When a chuck with a through hole turns short work, the hole has to be shut so that chips and coolant stay out of the spindle. For bar work the operator takes the closure out from the front.

- It fits a cover with a seat 83 across and 3 deep, then an M78 x 1.5 thread to depth 13.5, then a 75 hole. Depths are from the chuck's face.
- Top jaws pass 1.6 mm ahead of that face, so nothing may stand out.
- The operator should need only the 10 mm hexagon key that he already uses on the jaws.
- It spins at up to 4,200 rpm and must stay centred and tight.
- The maker needs 600 a year.

Chips strike it and a key twists it, so plain C45 bar is enough: turned, threaded, parted off, broached and blackened.

A rim 82.8 across and 3 thick lies flush in the seat. It is what the plug tightens against, and it covers the thread from chips. Behind it a 2.5 relief lets the threading tool run out, then 7.5 of M78 x 1.5 follows, with a 1 mm lead-in. The whole plug is 13 long and stays within the cover's thread.

The socket is 10.1 across flats and 6 deep. A 10.3 pilot hole, drilled 8 deep first, gives the broach's chips somewhere to go. Its point ends about 1.9 short of the back, so the plug stays closed. The socket is central, which keeps the balance.

CAD program (build123d, mm):

```python
"""Chip plug."""

import math
from build123d import *

EDGE = 0.5  # small chamfers
LEAD = 1  # lead-in chamfers
THROUGH_D = 75
PLUG_D, PLUG_RIM, PLUG_PLAY, PLUG_EDGE = 83, 3, 0.1, 0.2
PLUG_L = 13
PLUG_THREAD = 78
PLUG_RELIEF = 2.5
SOCKET_AF, SOCKET_DEEP, PILOT_D, PILOT_DEEP = 10.1, 6, 10.3, 8  # for the jaw screws' key
DRILL_POINT = 118
POINT = math.radians(DRILL_POINT / 2)
TOP = (Align.CENTER, Align.CENTER, Align.MAX)


def drilled(d, deep, thread=0, tapped=0):
    """What a drill of d leaves down from z = 0, and a tap after it."""
    with BuildPart() as hole:
        with BuildSketch(Plane.XZ):
            Polygon((0, 0), (0, -deep - d / 2 / math.tan(POINT)), (d / 2, -deep), (d / 2, 0), align=None)
        revolve(axis=Axis.Z)
        if thread:
            Cylinder(thread / 2, tapped, align=TOP)
    return hole.part


rim, thread, neck, relief = PLUG_D / 2 - PLUG_PLAY, PLUG_THREAD / 2, THROUGH_D / 2, -PLUG_RIM - PLUG_RELIEF
with BuildPart() as plug:
    with BuildSketch(Plane.XZ):
        Polygon((0, 0), (0, -PLUG_L), (thread - LEAD, -PLUG_L), (thread, LEAD - PLUG_L), (thread, relief), (neck, relief), (neck, -PLUG_RIM),
                (rim - EDGE, -PLUG_RIM), (rim, EDGE - PLUG_RIM), (rim, -PLUG_EDGE), (rim - PLUG_EDGE, 0), align=None)
    revolve(axis=Axis.Z)
    add(drilled(PILOT_D, PILOT_DEEP), mode=Mode.SUBTRACT)
    with BuildSketch():
        RegularPolygon(SOCKET_AF / 2, 6, major_radius=False)
    extrude(amount=-SOCKET_DEEP, mode=Mode.SUBTRACT)

result = plug.part
```
